In a vacuum gate valve, six pairs of 7 mm balls spread two plates. This part carries the balls and moves the plates. Origin: the point of this part that lies at the bore centre when shut; x runs in the opening direction.

- Ball pairs: 35 mm around x = -5, every 60° from 30°.
- Plate faces: 10.4 mm apart at rest, 13.4 mm when spread.
- Between the plates: a leaf spring, 98 × 18 mm along x, 36 mm wide in its middle, on a 44 mm disc. Both sit at x = 0 when spread and x = -10 at rest; 0.2 mm later this part must push the disc.
- Rails: 128 mm apart, grooves 4.4 wide and 2 deep; rollers 16 × 4 mm on 4 mm pins at x = ±40.
- Drive: 6 mm pin at x = 71.8, between links 6.3 mm apart; 1,200 N.
- One gate plate fits only one way round, with the 2 mm spot on its outer face toward +x; show which.
- Dry vacuum, 200 °C, 1,000 a year.

At rest the plates leave 10.4 mm, so the guide is 10 mm thick, with 0.2 mm free on each side. That still encloses both ball centres, 3.5 mm from its middle. Most of its features are outline, so it is laser-cut from 12 mm 316L plate, which suits vacuum. Rolled plate can be several tenths of a millimetre off its thickness, more than the gap allows, so both faces are then milled to 10 mm; the 7.1 mm ball holes and the pin holes are machined afterwards.

A 20 mm slot, open at the front, clears the leaf. A 55 mm hole at x = -4 clears the disc, and its rounded corners catch the disc just after the balls are down.

The rollers sit in 4.2 mm slots, open at the edge so that a 40 mm disc cutter can make them. Their axes, 57.7 mm out, leave 0.3 mm to the groove floor.

The tongue is 6 mm thick to fit between the links. Beside its pin, 1,200 N / ((13 - 6) × 6) gives 29 MPa, against a proof stress of 170 MPa cold and about 120 MPa at 200 °C. A 2 mm spot at the back shows which way the gate goes on.

The part in build123d (millimetres):

```python
"""Ball guide."""

from math import asin, cos, degrees, radians, sin, sqrt
from build123d import *

BODY_W = 142
RAIL_T, RAIL_INSET = 6, 1
RAIL_Z = BODY_W / 2 - RAIL_INSET - RAIL_T
TRACK_DEPTH = 2
TRACK_PLAY = 0.3
DOWEL_HOLE = 3.98
BALL_RING = 35
POCKET_X = 5
RAMP_RUN = 10
BALL_HOLE = 7.1
POCKETS = [(POCKET_X + BALL_RING * cos(radians(a)), BALL_RING * sin(radians(a))) for a in range(30, 360, 60)]
BALLS = [(x - RAMP_RUN, z) for x, z in POCKETS]
GUIDE_HOLE, GUIDE_HOLE_X = 55, -4  # once the balls are down, its edge takes the leaf spring's disc along
MARK_D, MARK_DEPTH = 2, 0.5  # the marks on gate and ball guide must face each other
GUIDE_T, GUIDE_W, GUIDE_FRONT, GUIDE_BACK, FORK_W, FORK_X, WAIST = 10, 125, -50, 60, 20, 51, (56, 34)
ROLLER_D = 16
ROLLER_SLOT = 4.2
SLOT_SAW_D = 40
SLOT_SAW_Z = 68
ROLLERS = [(x, s * (RAIL_Z + TRACK_DEPTH - TRACK_PLAY - ROLLER_D / 2)) for x in (-40, 40) for s in (-1, 1)]
PIVOT = (211, 27.5)
LEVER = 81
TOGGLE = 61
OVER = 2
PIN_D = 6
EYE_R = 6.5
LEVER_T = 6
LEVER_ANGLE = degrees(asin(PIVOT[1] / (LEVER + TOGGLE))) - OVER


def arm(length, angle):
    """The end of an arm of the lever, so many degrees below the way to the bore."""
    return PIVOT[0] - length * cos(radians(angle)), PIVOT[1] - length * sin(radians(angle))


def coupling(knee):
    """Where the toggle links hold the ball guide."""
    return knee[0] - sqrt(TOGGLE**2 - knee[1] ** 2), 0


KNEE = arm(LEVER, LEVER_ANGLE)
COUPLING = coupling(KNEE)
CUT = Mode.SUBTRACT


def disc(d, z0, z1, mode=Mode.ADD):
    with Locations((0, 0, (z0 + z1) / 2)):
        Cylinder(d / 2, abs(z1 - z0), mode=mode)


def block(xs, ys, zs, mode=Mode.ADD):
    with Locations(tuple(sum(span) / 2 for span in (xs, ys, zs))):
        Box(*(abs(b - a) for a, b in (xs, ys, zs)), mode=mode)


def both(size):
    return -size / 2, size / 2


def guide_outline():
    with BuildSketch() as s:
        Rectangle(-2 * GUIDE_FRONT, GUIDE_W)
        with Locations((GUIDE_BACK / 2, 0)):
            Rectangle(GUIDE_BACK, 2 * BALL_RING)
        with GridLocations(0, GUIDE_W, 1, 2):  # waist between the roller lugs
            Rectangle(*WAIST, mode=CUT)
        with Locations((FORK_X, 0)):
            Rectangle(GUIDE_W, FORK_W, align=(Align.MAX, Align.CENTER), mode=CUT)
        with Locations((GUIDE_HOLE_X, 0)):
            Circle(GUIDE_HOLE / 2, mode=CUT)
        fillet(s.vertices(), 3)
        SlotCenterPoint(((GUIDE_BACK - 1 + COUPLING[0]) / 2, 0), COUPLING, 2 * EYE_R)
    return s.sketch


with BuildPart() as p:
    extrude(guide_outline(), GUIDE_T / 2, both=True)
    for side in (-1, 1):
        block((GUIDE_BACK, COUPLING[0] + EYE_R), both(FORK_W), (side * LEVER_T / 2, side * GUIDE_T), CUT)
    for d, places in ((BALL_HOLE, BALLS), (DOWEL_HOLE, ROLLERS), (PIN_D, [COUPLING])):
        with Locations(places):
            Hole(d / 2)
    with Locations([(x, SLOT_SAW_Z * z / abs(z)) for x, z in ROLLERS]):
        disc(SLOT_SAW_D, *both(ROLLER_SLOT), CUT)
    with Locations((GUIDE_BACK - MARK_D, 0, -GUIDE_T / 2)):
        disc(MARK_D, 0, MARK_DEPTH, CUT)

result = p.part
```
